- Joins a robot's lower arm to its rolling forearm and holds the roll drive.
- Datum: elbow axis along y; x forward, z up, mm. The roll axis lies at z 40.
- Sits in a fork with inner faces at y ±73.
- Right: gear case, 133 flange bearing at y -56, 112 pilot, twelve M5 on a 123 circle.
- Left: ball bearing, 65 bore, 10 wide, from y 75. The harness enters through it in a sleeve of 52 outside diameter.
- Front: roll gear, hub 84 diameter, eight M6 on a 70 circle, hub face x 98, flange 110. The forearm starts at x 126.
- Roll motor: 60 mm square, axis z -24.7, plate seated at x 64, put in from behind. The plate takes four M4: at y 38, z -28.7 and -8.7, and at y ±31, z 9.3.
- Rear cover at x -88, four M4 at y ±37, z 77 and -47.
- Harness bracket inside, seated at x -26 from behind, two M4 at y ±6, z 84.
- On top, a pad at z 104 with two free M4 at x -58, y ±30.
- Behind the axis, stay within 136 radius of it.
- Peak torque 600 N m at the elbow, 70 N m in roll. IP40. 800 a year.

Two gears at right angles, a bearing and a motor must hold their places to each other, so one casting carries all the seats. It is A356, sand cast on its side with a core, then bored and milled.

A cross barrel 144 mm wide leaves 1 mm to each fork face. On the right, the gear flange sits in a 135 mm pocket against a 10 mm ring that is threaded through. At 600 N m each M5 holds 600/(0.0615 x 12) = 0.8 kN. On the left, a hollow journal carries the bearing and leaves the 52 mm bore for the harness.

The roll gear's hub is screwed from behind through an 8 mm bulkhead. The motor's four threads stand on bosses beside and above it, clear of the elbow gear, so a driver reaches them from the rear opening.

The body's walls are 5 to 6 mm, the barrel's 6 to 7.5 mm. In front, only 2.5 mm is left between the inner corner of the elbow gear's pocket and the body's cavity. At 600 N m the shear there is about 600 000/(2 x 3.14 x 69² x 2.5) = 8 MPa, little for A356. The body narrows from 62 to 58 mm radius toward the rear, where its top edge lies 132 mm from the elbow axis.

The part in build123d (millimetres):

```python
"""Elbow housing."""

from collections import namedtuple
from math import acos, atan2, copysign, cos, hypot, pi, radians, sin, sqrt, tan
from build123d import *

SHOULDER = (150, 544)
ARM_LENGTH = 575
ELBOW_OFFSET = 40
FOREARM_LENGTH = 675
ROLL_AXIS = (0, ELBOW_OFFSET)
DRAFT = tan(radians(1.1))
LEAD_IN = 0.5
BEARING_GRIP = 0.01
MARK, MARK_DEPTH, MARK_LENGTH, ELBOW_MARK = 4, 1.5, 5, 52  # notches that line up across a joint when its axis stands at zero
PITCH = {3: 0.5, 4: 0.7, 5: 0.8, 6: 1, 8: 1.25}
CORE = {3: 2.5, 4: 3.3, 5: 4.2, 6: 5, 8: 6.8}
CLEAR = {3: 3.4, 4: 4.5, 5: 5.5, 6: 6.6, 8: 9, 16: 18}
RIM = 5
Gear = namedtuple("Gear", "flange pilot hub length flange_from flange_to case_bolts hub_bolts shaft hollow pulley")
GEARS = {1: Gear(181, 150, 130, 58, 14, 34, (166, 12, 8), (100, 8, 8), 50, 35, 35),  # bolts: circle, count, thread
         2: Gear(159, 134, 118, 65, 16, 36, (147, 16, 6), (98, 12, 8), 24, 0, 33),
         3: Gear(133, 112, 96, 49, 10, 26, (123, 12, 5), (82, 12, 6), 24, 0, 30),
         4: Gear(110, 92, 84, 33, 20, 28, (102, 12, 4), (70, 8, 6), 40, 29, 21),
         5: Gear(70, 54, 44, 22, 0, 7, (63, 8, 3), (30, 6, 4), 15, 0, 10),
         6: Gear(62, 48, 42, 26, 6, 20, (56, 8, 3), (34, 8, 3), 15, 0, None)}
BELT_PITCH = 5
Belt = namedtuple("Belt", "length width small large")
BELTS = {1: Belt(425, 15, 28, 42), 2: Belt(590, 15, 28, 42), 3: Belt(565, 15, 28, 42),
         4: Belt(270, 9, 24, 32), 5: Belt(360, 9, 18, 24), 6: Belt(480, 9, 18, 18)}


def centres(belt):
    """The distance between a belt's two shafts."""
    free = belt.length - BELT_PITCH * (belt.small + belt.large) / 2
    return (free + sqrt(free ** 2 - 2 * (BELT_PITCH * (belt.large - belt.small) / pi) ** 2)) / 4


def toward(point, length, degrees):
    return point[0] + length * cos(radians(degrees)), point[1] + length * sin(radians(degrees))


def ring(bolts, centre=(0, 0)):
    """The points of a bolt circle, which straddle the first axis."""
    return [toward(centre, bolts[0] / 2, 360 * (k + 0.5) / bolts[1]) for k in range(bolts[1])]


def grid(across, along):
    return [(a, b) for a in across for b in along]


def turned_about(points, centre, degrees):
    return [toward(toward(centre, a, degrees), b, degrees + 90) for a, b in points]


BELT_2_ANGLE = 65
MOTOR_AT = {1: (-centres(BELTS[1]), 0), 2: toward(SHOULDER, -centres(BELTS[2]), BELT_2_ANGLE),
            3: (0, ARM_LENGTH - centres(BELTS[3])), 4: (0, ELBOW_OFFSET - centres(BELTS[4])),
            5: (FOREARM_LENGTH - centres(BELTS[5]), 0), 6: (FOREARM_LENGTH - centres(BELTS[6]), 0)}
ELBOW_SLOTS = [(-4, -38), (16, -38), (34, -31), (34, 31)]  # all clear of reducer 3, so that a driver reaches them from the elbow cover
ELBOW_RADIUS = 74.5
ELBOW_HALF = 72
GEAR_3_FACE = 82
BEARING_3 = (65, 85, 10)
CABLE_BORE_3 = 52
HOUSING_RADIUS, HOUSING_BACK, HOUSING_FRONT, HOUSING_TAPER, HOUSING_WALL = 62, -88, 125, 4, 6
HOUSING = [(*ROLL_AXIS, HOUSING_RADIUS), (0, -10, HOUSING_RADIUS)]
HOUSING_END = [(u, v, r - HOUSING_TAPER) for u, v, r in HOUSING]
HOUSING_SCREWS = grid((-37, 37), (77, -47))
TOP_PAD_HOLES, TOP_PAD = [(-58, 30), (-58, -30)], 104
BULKHEAD = 90
GEAR_4_FACE = 98
MOTOR_4_SEAT = 64
TONGUE_HOLES = [(0, -6), (0, 6)]
TONGUES = {"turret": (110, (96, 440), 180), "arm": (90, (28, 426), 135), "elbow": (-26, (0, 84), -90)}  # seat, place, angle
DOWN = (Align.CENTER, Align.CENTER, Align.MAX)
CUT = Mode.SUBTRACT
ACROSS = {"X": Plane.YZ, "Y": Plane.XZ, "Z": Plane.XY}


def plane(axis, level):
    return ACROSS[axis].offset(-level if axis == "Y" else level)


def spots(way, level, points=((0, 0),)):
    """Places on the plane at that level, each looking along way ("+Y", "-Z")."""
    out = [float(way[0] + "1") * (way[1] == axis) for axis in "XYZ"]
    face = plane(way[1], level)
    return [Plane(face.from_local_coords((*p, 0)), face.x_dir, out).location for p in points]


def spot(way, level, point=(0, 0)):
    return spots(way, level, [point])[0]


def outline(circles, inset=0):
    """The wire round a list of circles, drawn in by inset."""
    def point(circle, angle):
        return circle[0] + (circle[2] - inset) * cos(angle), circle[1] + (circle[2] - inset) * sin(angle)
    pairs = list(zip(circles, circles[1:] + circles[:1]))
    normals = [atan2(b[1] - a[1], b[0] - a[0]) - acos((a[2] - b[2]) / hypot(b[0] - a[0], b[1] - a[1])) for a, b in pairs]
    edges = []
    for k, (a, b) in enumerate(pairs):
        sweep_angle = (normals[k] - normals[k - 1]) % copysign(2 * pi, a[2])
        edges.append(Edge.make_three_point_arc(*(point(a, normals[k - 1] + sweep_angle * t) for t in (0, 0.5, 1))))
        edges.append(Edge.make_line(point(a, normals[k]), point(b, normals[k])))
    return Wire(edges)


def slab(axis, circles, *stations, mode=Mode.ADD):
    """An outline lofted along an axis through stations (level, inset): draft and bevels."""
    add(Solid.make_loft([plane(axis, level) * outline(circles, inset) for level, inset in sorted(stations)], ruled=True), mode=mode)


def barrel(axis, centre, *stations, mode=Mode.ADD):
    """A solid of revolution through stations (level, radius)."""
    corners = [(0, 0, stations[0][0]), *((r, 0, level) for level, r in stations), (0, 0, stations[-1][0])]
    add(spot("+" + axis, 0, centre) * Solid.revolve(Face(Wire.make_polygon(corners)), 360, Axis.Z), mode=mode)


def block(xs, ys, zs, mode=Mode.ADD):
    with Locations(tuple(sum(span) / 2 for span in (xs, ys, zs))):
        Box(*(abs(b - a) for a, b in (xs, ys, zs)), mode=mode)


def posts(places, radius, height, mode=Mode.ADD):
    """Drafted bosses whose tops lie at the places."""
    with Locations(*places):
        Cone(radius + 1.5 * DRAFT * height, radius, height, align=DOWN, mode=mode)


def sink(places, *stations):
    """Cuts a round form of stations (depth, diameter) in at each place."""
    corners = [(0, 0, -stations[0][0]), *((d / 2, 0, -depth) for depth, d in stations), (0, 0, -stations[-1][0])]
    with Locations(*places):
        add(Solid.revolve(Face(Wire.make_polygon(corners)), 360, Axis.Z), mode=CUT)


def holes(places, diameter, depth):
    sink(places, (0, diameter), (depth, diameter))


def tapped(places, thread, depth):
    """Blind threads, drilled two and a half pitches deeper."""
    sink(places, (0, thread), (depth, thread), (depth, CORE[thread]), (depth + 2.5 * PITCH[thread], CORE[thread]))


def seat(places, diameter, depth):
    """A fitting bore with its lead-in."""
    sink(places, (0, diameter + 2 * LEAD_IN), (LEAD_IN, diameter), (depth, diameter))


def zero_mark(way, level, radius, degrees, centre=(0, 0)):
    """A notch in the rim of a joint's face."""
    holes(spots(way, level, [toward(centre, radius + MARK / 2 - MARK_DEPTH, degrees)]), MARK, MARK_LENGTH)


def tongue_holes(link):
    _, place, degrees = TONGUES[link]
    return turned_about(TONGUE_HOLES, place, degrees)


def journal(half, bearing, stock):
    """The stub on a link's left side that carries its support bearing."""
    r, end = (bearing[0] + BEARING_GRIP) / 2 + stock, half + 3 + bearing[2] + stock
    barrel("Y", (0, 0), (half - 1, r + 3), (half + 3 + stock, r + 3), (half + 3 + stock, r), (end - LEAD_IN, r), (end, r - LEAD_IN))


def elbow_housing_skin(stock=0):
    nose = [HOUSING[0], (0, ELBOW_OFFSET - 1, HOUSING_RADIUS)]
    with BuildPart() as skin:
        loft([Face(plane("X", x) * outline(circles)) for x, circles in
              ((HOUSING_BACK - stock, HOUSING_END), (BULKHEAD + 3, HOUSING), (HOUSING_FRONT - 4, nose), (HOUSING_FRONT + stock, nose))], ruled=True)
        barrel("Y", (0, 0), (-ELBOW_HALF - stock, ELBOW_RADIUS - 0.4), (0, ELBOW_RADIUS + 1), (ELBOW_HALF + stock, ELBOW_RADIUS - 0.4))
        fillet([e for e in skin.edges() if 1 < abs((e @ 0.5).Y) < HOUSING_RADIUS and e.geom_type != GeomType.LINE
                and all(abs(hypot((e @ t).X, (e @ t).Z) - ELBOW_RADIUS) < 1.1 for t in (0.2, 0.8))], 7)
        journal(ELBOW_HALF, BEARING_3, stock)
        slab("Z", [(*hole, 10) for hole in TOP_PAD_HOLES], (76, -1.5), (TOP_PAD + stock, 0))
    return skin.part


MOTOR_4_SCREWS = turned_about(ELBOW_SLOTS, MOTOR_AT[4], 90)


def elbow_housing_room(stock=0):
    gear = GEARS[3]
    shoulder = gear.flange_to - GEAR_3_FACE
    with BuildPart() as room:
        slab("X", HOUSING, (HOUSING_BACK - 3, HOUSING_TAPER + RIM), (BULKHEAD + 1, HOUSING_WALL))
        barrel("Y", (0, 0), (-70, 70), (shoulder + 10, 70), mode=CUT)
        barrel("Y", (0, 0), (-ELBOW_HALF - stock - 1, gear.flange / 2 + 1 - stock), (shoulder - stock, gear.flange / 2 + 1 - stock),
               (shoulder - stock, gear.pilot / 2 - stock), (shoulder + 10, gear.pilot / 2 - stock), (shoulder + 10, 68),
               (ELBOW_HALF - 7, 68), (ELBOW_HALF - 7, CABLE_BORE_3 / 2 - stock), (ELBOW_HALF + 16, CABLE_BORE_3 / 2 - stock))
        posts(spots("-X", HOUSING_BACK - 4, HOUSING_SCREWS), 5.5, 20, CUT)
        posts(spots("-X", BULKHEAD - 1.5, [ROLL_AXIS]), GEARS[4].hub / 2 + 1, 5, CUT)
        for y, z in MOTOR_4_SCREWS:
            slab("X", [(y, z, 4.6), (copysign(62, y), z, 4.6)], (MOTOR_4_SEAT + 4, 0), (BULKHEAD + 2, 0), mode=CUT)
        posts(spots("-X", MOTOR_4_SEAT - stock, MOTOR_4_SCREWS), 4.3, 7, CUT)
        level, (_, height), _ = TONGUES["elbow"]
        block((level, level + 14), (-12, 12), (height - 5, 100), CUT)
        floor, well = GEAR_4_FACE + 2 + stock, GEARS[4].flange / 2 + 1.5 - stock
        barrel("X", ROLL_AXIS, (80, 27), (floor, 27), (floor, well), (HOUSING_FRONT + stock + 1, well))
    return room.part


shoulder = GEARS[3].flange_to - GEAR_3_FACE
with BuildPart() as housing:
    add(elbow_housing_skin())
    add(elbow_housing_room(), mode=CUT)
    seat(spots("-Y", shoulder), GEARS[3].pilot, 5)
    holes(spots("-Y", shoulder, ring(GEARS[3].case_bolts)), 5, 10)
    seat(spots("+X", GEAR_4_FACE + 2, [ROLL_AXIS]), GEARS[4].hub, 2)
    sink(spots("-X", BULKHEAD, ring(GEARS[4].hub_bolts, ROLL_AXIS)), (-2, 13), (0, 13), (0, CLEAR[6]), (GEAR_4_FACE - BULKHEAD, CLEAR[6]))
    tapped(spots("-X", MOTOR_4_SEAT, MOTOR_4_SCREWS), 4, 9.5)
    tapped(spots("-X", HOUSING_BACK, HOUSING_SCREWS), 4, 9)
    tapped(spots("-X", TONGUES["elbow"][0], tongue_holes("elbow")), 4, 7.5)
    tapped(spots("+Z", TOP_PAD, TOP_PAD_HOLES), 4, 8)
    zero_mark("-Y", -ELBOW_HALF, ELBOW_RADIUS - 0.4, ELBOW_MARK)
    zero_mark("+X", HOUSING_FRONT, HOUSING_RADIUS, 0, ROLL_AXIS)

result = housing.part
```
